Design the fixed half of a tiny outrunner motor that drives a propeller directly. Datum: the mounting face, on the axis, upward positive.

Two bearings, 4 mm outside and 2 mm tall, hold a 1.5 mm shaft; they sit at 0 to 2 and 5.3 to 7.3, and are glued. The propeller pulls the shaft up with 1.5 N, which reaches the lower bearing from beneath. The wound stator has a 5.04 mm bore and stands from 3.6 to 6.6; its coils hang down to 2.7. Three 1 mm wires leave side by side, near the mounting face. The spinning bell comes down to 3.2.

The motor sits in a 12.7 mm round recess, and four M2 screws on a 9 mm circle enter from below by 2 mm; the wires leave midway between two of them. Peak torque is 8.6 mN m. The coils are cooled by air alone. We need 20,000 a year.

Both bearings must share one axis with the stator, so I turn the two bearing seats and the stator seat in one chucking, from 7075-T6 bar. This alloy also holds a short M2 thread. Milling and anodising follow.

The foot is 12.4 mm across and 2.3 mm thick, so the screws' 2 mm of thread stays inside it, and it clears the coils by 0.4 mm. A step 6 mm across sets the stator's height at 3.6. Above it a 5 mm tube fits the stator's bore.

The bearing seats are 4.02 mm, which leaves room for glue; a press fit would squeeze out the bearings' play. Between them the bore narrows to 3.3 mm. The lower of the two shoulders so formed takes the propeller's pull.

Four slots, 3.1 mm wide and open at the rim, let air up to the coils. One of them passes the three wires abreast. The threads lie between the slots.

The model, in build123d:

```python
"""Motor base."""

from build123d import *

MOTOR_PCD = 9
BREAK = 0.15
BEARING_D, BEARING_H = 4, 2  # 681X-ZZ
BEARING_SEAT = BEARING_D + 0.02  # room for retaining compound: a press fit would take up the bearing's play
BASE_D, BASE_T, BASE_SEAT_D, BASE_TUBE_D, BASE_BORE, BASE_H = 12.4, 2.3, 6, 5, 3.3, 7.3
BASE_SLOT_W, BASE_SLOT_AT = 3.1, 4.7
STATOR_Z = 3.6


def at_motor_screws():
    return PolarLocations(MOTOR_PCD / 2, 4, start_angle=45)


def half_section(points):
    """A turned piece's outline (radius, height), to be revolved about z."""
    with BuildSketch(Plane.XZ) as section:
        with BuildLine():
            Polyline(*points, close=True)
        make_face()
    return section.sketch


seat = BEARING_SEAT / 2
with BuildPart() as base:
    revolve(half_section([
        (seat + BREAK, 0), (BASE_D / 2, 0), (BASE_D / 2, BASE_T), (BASE_SEAT_D / 2, BASE_T), (BASE_SEAT_D / 2, STATOR_Z),
        (BASE_TUBE_D / 2, STATOR_Z), (BASE_TUBE_D / 2, BASE_H - BREAK), (BASE_TUBE_D / 2 - BREAK, BASE_H),
        (seat + BREAK, BASE_H), (seat, BASE_H - BREAK), (seat, BASE_H - BEARING_H), (BASE_BORE / 2, BASE_H - BEARING_H),
        (BASE_BORE / 2, BEARING_H), (seat, BEARING_H), (seat, BREAK)]), axis=Axis.Z)
    with BuildSketch():
        with PolarLocations(BASE_SLOT_AT + 2, 4):  # air slots; the leads leave by one of them
            SlotCenterToCenter(4, BASE_SLOT_W)
        with at_motor_screws():
            Circle(1)  # M2
    extrude(amount=BASE_T, mode=Mode.SUBTRACT)

result = base.part
```
